- Clamps the nozzle on the end of a glue valve's stem.
- Datum: the stem's end face; z up, along the needle.
- Stem: M9 x 0.75 thread from z 0 to 5.5. It widens to 10 mm between z 7.1 and 8.5.
- Nozzle: flange 8.1 in diameter and 2 thick, under the end face; its tube, 3 mm at the root, points down.
- Feed bar round the stem: underside at z 8, with a seal bore of 12.5 mm. The lower O-ring needs a floor at z 8.5. The bar must not take the clamping force.
- A light shade, bored 14.25, is held on this part between z -3 and 8.
- Load: 43 N from the needle's spring, and glue at 4 bar on a 6.5 mm seal and on the lower O-ring, between the 10 mm stem and the 12.5 bore.
- Glue touches it; it is cleaned with solvent.
- 400 a year.

The nut must pull on the nozzle alone. Its floor, 2 mm thick, draws the nozzle's flange hard against the stem, while its shoulder stays 0.3 mm below the feed bar. The load is small: 43 N from the needle, 0.4 x 33 = 13 N from the glue on the nozzle and 0.4 x 44 = 18 N from the glue on the lower O-ring, 74 N in all. The thread engages over about 5 mm.

The second task is the O-ring's floor. A nose 12.3 mm in diameter rises 0.8 mm above the shoulder into the 12.5 bore, and ends at z 8.5. Inside it, a recess 10.1 wide and 2 deep clears the stem where it widens.

The outside is 14 mm, a slip fit in the shade, and ends 1 mm below it with a 0.7 chamfer. A 3.2 mm hole lets the nozzle's tube through.

Stainless 303 withstands glue and solvent and cuts freely. Every surface but two flats is round about one axis, so it is turned from bar and the flats are milled. A nut that is round all over leaves a spanner nothing to hold, either to draw it hard or to free it when glue has set in the thread. So the flats, 12 mm across, run from its lower end up to z 0; the shade comes off to reach them. They leave (12 - 9) / 2 = 1.5 mm of wall outside the thread, and above them the nut stays round to hold the shade.

CAD program (FreeCAD, mm):

```python
"""Nozzle nut. Clamps the nozzle hard on the stem's end; its nose shuts the lower feed seal's groove. The stem's end face, the brief's datum, is at z = -27 here."""

import FreeCAD as App
import Part
from FreeCAD import Vector

STEM_THREAD = 10
NEEDLE_HOLE = 3.2
STEM_END = -27
SEAL_LEAD = 0.5
TIP_THREAD = 9
TIP_PITCH = 0.75
TIP_THREAD_ZS = (-27.8, -21.5)
FEED_ZS = (-19, -7)
FEED_SEAL_D = 12.5
GLAND_D, GLAND_ZS, FEED_FLOAT = FEED_SEAL_D - 0.2, (FEED_ZS[0] + SEAL_LEAD, FEED_ZS[1] - SEAL_LEAD), 0.3
NOZZLE_NUT_D = 14
NOZZLE_NUT_FLATS = 12  # across, for a spanner
NOZZLE_NUT_END = -31
NOZZLE_NUT_MOUTH = 2
NOZZLE_ZS = (-29, STEM_END)


def disc(d, zs):
    return Part.makeCylinder(d / 2, abs(zs[1] - zs[0]), Vector(0, 0, min(zs)))


mouth, shoulder = GLAND_ZS[0], FEED_ZS[0] - FEED_FLOAT
nut = disc(NOZZLE_NUT_D, (NOZZLE_NUT_END, shoulder))
nut = nut.makeChamfer(0.7, [e for e in nut.Edges if abs(e.CenterOfMass.z - NOZZLE_NUT_END) < 1e-6])
nut = nut.fuse(disc(GLAND_D, (shoulder, mouth))).removeSplitter()
nut = nut.cut(disc(STEM_THREAD + 0.1, (mouth - NOZZLE_NUT_MOUTH, mouth)))
nut = nut.cut(disc(TIP_THREAD, (TIP_THREAD_ZS[0], mouth)))
nut = nut.cut(disc(TIP_THREAD - TIP_PITCH, (NOZZLE_ZS[0], mouth)))
nut = nut.cut(disc(NEEDLE_HOLE, (NOZZLE_NUT_END, mouth)))
for side in (-1, 1):  # the spanner's flats
    y = side * (NOZZLE_NUT_FLATS + NOZZLE_NUT_D) / 2
    corner = Vector(-NOZZLE_NUT_D / 2, y - NOZZLE_NUT_D / 2, NOZZLE_NUT_END)
    nut = nut.cut(Part.makeBox(NOZZLE_NUT_D, NOZZLE_NUT_D, STEM_END - NOZZLE_NUT_END, corner))

result = nut.removeSplitter()
Part.show(result)
```
